Sliding on two 6 mm rods, this part carries a brass weight and is pulled by a belt; together they move 0.70 kg. Datum: midway between the rods, x toward the weight, z along them.

- Rods at y ±11. Four bushes, 12 × 19 mm, at z ±18.8; the weight cradles their outer halves, closely at y 11 and with 0.3 mm of sideways float at y -11.
- Weight: 44 × 60 mm, face at x 1, M3 threads at y ±18.2, z ±4. Round each rod it has a 10 mm channel. A groove 7.5 mm wide, floor at x 9.3, presses on the belt's back.
- GT2 belt, 6 mm wide: both ends finish here, pitch line at x 9, teeth toward the rods. The return run passes freely at x -3, teeth toward +x.
- There are 280 mm between stops and 220 mm of travel. The last 9 mm at each end squeeze two buffers, 12 mm rings on the rods, which together stop a falling weight with about 500 N.

Another weight sweeps past at x -11, and flex and play can use 4 mm of that gap. Belt pull peaks at 43 N. Fifteen a year.

Belt teeth, bush pockets and rod passages in one light part point to sintered PA12, with the mass left to the brass.

The plate is 44 × 60 mm and 6.5 mm thick, from x -5.5 to 1, so it stays 5.5 mm from the passing weight. The bushes show 0.5 mm through it. Their pockets are 19.3 mm long and 12.3 mm wide, which lets them align on the rods.

A rib 7.2 mm wide stands up into the weight's groove with 29 GT2 grooves across its top. Screwing on the weight pinches the belt by 0.08 mm and traps its teeth. With about 14 teeth at each end, 43 N is 3 N a tooth.

The return run passes through a channel 7.2 mm wide on the inner side. Collars 9.6 mm across, with 7 mm bores, close round the rods inside the weight's channels. Four countersunk M3 screws enter from the inner face, so no heads reduce the gap.

Each buffer presses up to 250 N on an end wall 1.55 mm thick. The wall bends by 0.3 mm at most before the bush behind it takes the load, which over some 47 mm² of its chamfered end is under 6 MPa.

The model, in FreeCAD:

```python
"""Carriage. Holds four bushes in the weight's cradles, and both belt ends on its toothed rib.
Here x starts at the axis on which the rail is mounted, so the brief's datum lies at x 33; y and z are the brief's."""

import math
import FreeCAD as App
import Part
from FreeCAD import Vector

RAIL_OFFSET, ROD_Y, ROD_D = 30, 11, 6  # from the mounting axis to the rods' near side
RAIL_X = RAIL_OFFSET + ROD_D / 2
CARRIAGE_L, CARRIAGE_W = 60, 44
BUSH_D, BUSH_L, BUSH_Z, BUSH_FLOAT = 12, 19, 18.8, 0.3  # dry polymer bush 6 x 12 x 19
CARRIAGE_X = RAIL_X - BUSH_D / 2 + 0.5
WEIGHT_X = RAIL_X + 1
WEIGHT_CORNER = 2
ROD_WAY_D = 7
ROD_COLLAR_D = 9.6
CRADLE_FROM = BUSH_Z - (BUSH_L + 0.3) / 2  # where each bush's cradle begins
CLAMP_SCREWS = (36.4, 8)
BELT_PITCH = 2
PULLEY_TEETH = 50
BELT_ROOT = 0.254
BELT_TOOTH_H = 0.75
PITCH_R = PULLEY_TEETH * BELT_PITCH / math.tau
GROOVE_D, GROOVE_PCD, MOUTH_D, MOUTH_PCD = 1.2, 31, 1.5, 31.7  # GT2 groove, 0.76 deep and 1.45 at its mouth, as two arcs
IDLER_D = 10
TOOTH_SIDE_R = IDLER_D / 2 + BELT_TOOTH_H + BELT_ROOT
FAR_IDLER = (36, -161)
BELT_X, RETURN_X = FAR_IDLER[0] + TOOTH_SIDE_R, FAR_IDLER[0] - TOOTH_SIDE_R
BELT_WAY = 7.2
M3_CLEAR = 3.4
M3_SINK = 6.72


def corners(pitches):
    return [(i * pitches[0] / 2, j * pitches[1] / 2) for i in (1, -1) for j in (1, -1)]


def cradle_cutter():
    """Room for one bush, open towards +x, centred on the origin in y and z."""
    r = (BUSH_D + 0.1) / 2
    side = (BUSH_D + BUSH_FLOAT) / 2
    flat = side - r
    k = r * math.sqrt(0.5)
    length = 2 * (BUSH_Z - CRADLE_FROM)
    z = -length / 2
    top = RAIL_X + BUSH_D
    a, b = Vector(top, -side, z), Vector(RAIL_X, -side, z)
    c, d = Vector(RAIL_X - r, -flat, z), Vector(RAIL_X - r, flat, z)
    e, f = Vector(RAIL_X, side, z), Vector(top, side, z)
    profile = Part.Wire([
        Part.LineSegment(a, b).toShape(),
        Part.Arc(b, Vector(RAIL_X - k, -flat - k, z), c).toShape(),
        Part.LineSegment(c, d).toShape(),
        Part.Arc(d, Vector(RAIL_X - k, flat + k, z), e).toShape(),
        Part.LineSegment(e, f).toShape(),
        Part.LineSegment(f, a).toShape(),
    ])
    return Part.Face(profile).extrude(Vector(0, 0, length))


depth, rib_top, rods = WEIGHT_X - CARRIAGE_X, BELT_X - BELT_ROOT, [(RAIL_X, ROD_Y), (RAIL_X, -ROD_Y)]

plate = Part.makeBox(depth, CARRIAGE_W, CARRIAGE_L, Vector(CARRIAGE_X, -CARRIAGE_W / 2, -CARRIAGE_L / 2))
plate = plate.makeFillet(WEIGHT_CORNER, [e for e in plate.Edges if abs(e.Length - depth) < 1e-6])

rib = Part.makeBox(rib_top - CARRIAGE_X, BELT_WAY, CARRIAGE_L, Vector(CARRIAGE_X, -BELT_WAY / 2, -CARRIAGE_L / 2))
collars = [Part.makeCylinder(ROD_COLLAR_D / 2, CARRIAGE_L, Vector(x, y, -CARRIAGE_L / 2)) for x, y in rods]
carriage = plate.multiFuse([rib] + collars).removeSplitter()

ways = [Part.makeBox(depth, BELT_WAY, CARRIAGE_L, Vector(RETURN_X + 1.7 - depth, -BELT_WAY / 2, -CARRIAGE_L / 2))]
ways += [Part.makeCylinder(ROD_WAY_D / 2, CARRIAGE_L, Vector(x, y, -CARRIAGE_L / 2)) for x, y in rods]
carriage = carriage.cut(ways)

cradle = cradle_cutter()
carriage = carriage.cut([cradle.translated(Vector(0, y, z)) for y, z in corners((2 * ROD_Y, 2 * BUSH_Z))])

windows = []
for y, z in corners((2 * (ROD_Y + BUSH_D / 2), 2 * BUSH_Z)):
    corner = Vector(WEIGHT_X - 5 / 2, y - BUSH_D / 2, z - (BUSH_L - 3) / 2)
    windows.append(Part.makeBox(5, BUSH_D, BUSH_L - 3, corner))
carriage = carriage.cut(windows)

grooves = []
count = CARRIAGE_L // BELT_PITCH - 1
for pcd, d in ((GROOVE_PCD, GROOVE_D), (MOUTH_PCD, MOUTH_D)):
    for i in range(count):
        start = Vector(BELT_X - PITCH_R + pcd / 2, -BELT_WAY, (i - (count - 1) / 2) * BELT_PITCH)
        grooves.append(Part.makeCylinder(d / 2, 2 * BELT_WAY, start, Vector(0, 1, 0)))
carriage = carriage.cut(grooves)

screws = []
for y, z in corners(CLAMP_SCREWS):
    start = Vector(CARRIAGE_X, y, z)
    screws.append(Part.makeCylinder(M3_CLEAR / 2, 2 * depth, start, Vector(1, 0, 0)))
    screws.append(Part.makeCone(M3_SINK / 2, M3_CLEAR / 2, (M3_SINK - M3_CLEAR) / 2, start, Vector(1, 0, 0)))
carriage = carriage.cut(screws)

result = carriage.removeSplitter()
Part.show(result)
```
